A pool cleaner stands on this ring's stiff tufts, which must turn a vibration of about 8 Hz into forward steps. Take the disc's centre and the floor as datum, with angles from the rear. The ring is screwed with 2.9 mm screws to four 6 mm posts, whose faces are 31 mm up at radius 91.3, at 54, 144, 216 and 306°. Two 2.8 mm pegs, 93.8 mm to each side and 36.6 mm ahead of centre, reach down to 27.6 mm and fix which way round it goes. Below a skirt flange at height 31 it has the room between radii 86.7 and 107. Coarse dirt must pass at 108, 144, 180, 216 and 252°, through gaps about 18 mm wide. Bought tufts are 4 mm thick at the root. Suction presses the head down with 7 N when new and up to 30 N when worn. We need 20,000 a year.

Tufts that lean rearward slip forward and grip backward, so every hole leans 15° the same way. Because they are all parallel, the ring can lie tilted in its mould and all the holes draw along the pull, without drilling. The walls and the four ledges lean with them.

The ring is ASA, 7.6 mm wide and 9 mm high, with 80 holes, 7 mm deep, on a radius of 100 mm. Two neighbouring holes stay empty at each of the five dirt gaps. Two of those empty holes go right through and take the pegs, so the tufts can't be fitted leaning forward. The ledges are 2.5 mm thick and reach inward to the posts, which keeps the screws clear of the tufts.

The part in CadQuery (millimetres):

```python
"""Inner ring. Carrier of the drive tufts, screwed to the body by four ledges; holes and walls all lean along the mould's pull."""

from math import cos, radians, sin, tan
import cadquery as cq

DRAFT, CORE_DRAFT = 1.0, 0.6
SCREW_D = 2.9
POST_D = 6
TUFT_D = 4
INNER_N, INNER_R, INNER_Z, INNER_LEAN = 80, 100, 22, 15
INNER_W, INNER_TOP, INNER_DEPTH = 7.6, 31, 7
LEDGE_R, LEDGE_ANGLES, LEDGE_W, LEDGE_T = 91.3, (54, 144, 216, 306), 9, 2.5  # four ledges hold the inner ring
PEG_HOLES = (24, 55)
INNER_WAY = cq.Vector(0, -tan(radians(INNER_LEAN)), -1).normalized()


def rear(r, angle):
    """The point at that radius and angle from the rear."""
    return r * sin(radians(angle)), -r * cos(radians(angle))


def slope(run, angle=DRAFT):
    return run * tan(radians(angle))


def inner_holes():
    return [cq.Location(cq.Vector(*rear(INNER_R, 360 * (k + 0.5) / INNER_N), INNER_Z)) for k in range(INNER_N)]


def inner_hole(depth=INNER_DEPTH):
    """A cored hole, from an inner tuft's root inward."""
    return cq.Solid.makeCone(
        TUFT_D / 2 - slope(depth, CORE_DRAFT),
        TUFT_D / 2 + slope(2, CORE_DRAFT),
        depth + 2,
        INNER_WAY * -depth,
        INNER_WAY,
    )


def leaning_cone(r, way):
    """A drafted round that leans with the pull, from the ring's underside to its top."""
    h = INNER_TOP - INNER_Z
    return (
        cq.Workplane("XY", origin=(0, 0, INNER_Z))
        .circle(r)
        .transformed(offset=(0, slope(h, INNER_LEAN), h))
        .circle(r + way * slope(h))
        .loft()
    )


r_in, r_out = INNER_R - INNER_W / 2, INNER_R + INNER_W / 2
ring = leaning_cone(r_out, -1).cut(leaning_cone(r_in, 1))

ledge_l = INNER_R - LEDGE_R + 2
ledge = (
    cq.Sketch()
    .push([(0, POST_D / 2 + 0.5 - ledge_l / 2)])
    .rect(LEDGE_W, ledge_l)
    .reset()
    .vertices()
    .fillet(2.5)
    .reset()
    .circle(SCREW_D / 2 + 0.45, mode="s")
    .faces()
    .val()
)
for angle in LEDGE_ANGLES:
    x, y = rear(LEDGE_R, angle)
    spot = cq.Vector(x, y - slope(LEDGE_T / 2, INNER_LEAN), INNER_TOP - LEDGE_T)
    foot = ledge.moved(cq.Location(spot, cq.Vector(0, 0, 1), angle))
    ring = ring.union(
        cq.Workplane(obj=cq.Solid.extrudeLinear(foot, cq.Vector(0, slope(LEDGE_T, INNER_LEAN), LEDGE_T)))
    )

blind, through = inner_hole(), inner_hole(INNER_DEPTH + 4)
holes = [(through if k in PEG_HOLES else blind).moved(place) for k, place in enumerate(inner_holes())]
result = ring.cut(cq.Workplane(obj=cq.Compound.makeCompound(holes)))
```
